Two lengthwise members stiffen the steel chassis of a robot vehicle that weighs 372 kg loaded. x runs forward from the wheel axle, z up from the floor. Each has its inner face 98 mm from the centreline.

- It stands on the floor plate, top at z = 42.7.
- Cross walls 12.7 thick cross it at x = ±105, between z = 150 and 216.
- The cabinet's floor lies on top, at z = 216.
- The rear beam's front face is at x = -270.6, above z = 164.5.
- The caster bridge lies from z = 155 to 164.5, its front edge at x = -220. Below it a caster sweeps forward to x = -193.
- A motor 60 square, centred at x = 0, z = 75, passes through and moves 10 up and down.
- Ahead of x = 195 a scanner looks across above z = 155. A 1.5 mm lid lies there, with an M4 screw at x = 315.
- Cable bundles pass at the rear, the middle and the front.

Allow 900 N on each rear caster. 200 a year.

Everything here meets in one plane, so the spar is a flat web, laser cut from 9.53 mm S235 and welded in.

Slots 13.8 mm wide, open at the top down to z = 150, let the cross walls drop in. Hot-rolled 12.7 mm plate can run 0.9 mm over to EN 10029 class A, which makes 13.6: a slot of 12.9, cut for the nominal thickness, would be 0.7 too narrow. A wall of nominal thickness has 0.55 mm of play a side, so the welding jig sets it at x = ±105, and the fillet welds bridge the gap. The motor's opening is 80 wide and reaches z = 120, which leaves 15 mm above the motor for its 10 of travel. The rear foot ends at x = -188, clear of the caster, and the web then rises to lie on the bridge and meet the beam. Ahead of x = 195 it drops to z = 153.5 to carry the lid, with an M4 thread in its edge.

Three 50 mm holes pass the cables. Over the motor 96 mm of depth remains. Half the machine's weight at the middle of a 465 mm span gives about 210 N m, or 14 MPa. The rear tail is 51 deep; 900 N acting 85 mm behind its root gives 18 MPa.

The part in CadQuery (millimetres):

```python
"""Spar. A lengthwise web, drawn in x and z; its rear end reaches over the caster and takes the bridge in a step on its underside."""

from math import radians, tan
import cadquery as cq

PLATE = 12.7
SPAR = 9.53
SHEET = 1.52
PITCH = {2.5: 0.45, 3: 0.5, 4: 0.7, 5: 0.8, 6: 1, 8: 1.25}
TAP_DRILL = {2.5: 2.05, 3: 2.5, 4: 3.3, 5: 4.2, 6: 5, 8: 6.8}
CLEARANCE = 30
FRONT_SLOT_Z = 155
FLOOR_TOP, CHASSIS_TOP = CLEARANCE + PLATE, 216
SPAR_Y, SPAR_END, SPAR_HEEL, SPAR_STEP, WALL_X, WALL_ARCH, REAR_BEAM_X, BRIDGE_X = 98, 340, -188, 195, 105, 150, -277, -220
REAR_CASTER_HEIGHT = 155
BRIDGE_TOP = REAR_CASTER_HEIGHT + SPAR
LID_SCREWS = [(315, s * (SPAR_Y + SPAR / 2)) for s in (-1, 1)]
GROMMET_D = 50
SPAR_HOLES = [(-146, 112), (55, 172), (250, 118)]


def tapped(plane, d, depth):
    """Blind threads, drilled three pitches deeper."""
    drill, bottom = TAP_DRILL[d] / 2, -depth - 3 * PITCH[d]
    return (
        cq.Workplane(plane)
        .polyline([(0, 0), (d / 2, 0), (d / 2, -depth), (drill, -depth), (drill, bottom), (0, bottom - drill / tan(radians(59)))])
        .close()
        .revolve(360, (0, 0), (0, 1))
    )


# gap is half a slot's width: it lets in walls whose plate runs 0.9 over, with 0.2 to spare
shelf, gap, beam = FRONT_SLOT_Z - SHEET, PLATE / 2 + 0.55, REAR_BEAM_X + PLATE / 2
notches = [p for x in (WALL_X, -WALL_X) for p in ((x + gap, CHASSIS_TOP), (x + gap, WALL_ARCH), (x - gap, WALL_ARCH), (x - gap, CHASSIS_TOP))]
rounded = [(-40, 120), (40, 120), (SPAR_HEEL, 112)]

spar = (
    cq.Workplane("XY")
    .polyline([(SPAR_HEEL, FLOOR_TOP), (-40, FLOOR_TOP), (-40, 120), (40, 120), (40, FLOOR_TOP), (SPAR_END, FLOOR_TOP), (SPAR_END, shelf),
               (SPAR_STEP, shelf), (SPAR_STEP, CHASSIS_TOP), *notches, (beam, CHASSIS_TOP), (beam, BRIDGE_TOP), (BRIDGE_X, BRIDGE_TOP),
               (BRIDGE_X, REAR_CASTER_HEIGHT), (SPAR_HEEL, 112)])
    .close()
    .extrude(SPAR)
    .edges("|Z")
    .filter(lambda e: any(abs(e.Center().x - x) < 0.01 and abs(e.Center().y - y) < 0.01 for x, y in rounded))
    .fillet(20)
)
spar = spar.cut(cq.Workplane("XY").pushPoints(SPAR_HOLES).circle(GROMMET_D / 2).extrude(SPAR))
spar = spar.cut(tapped(cq.Plane((LID_SCREWS[0][0], shelf, SPAR / 2), (1, 0, 0), (0, 0, 1)), 4, 8))

result = spar
```
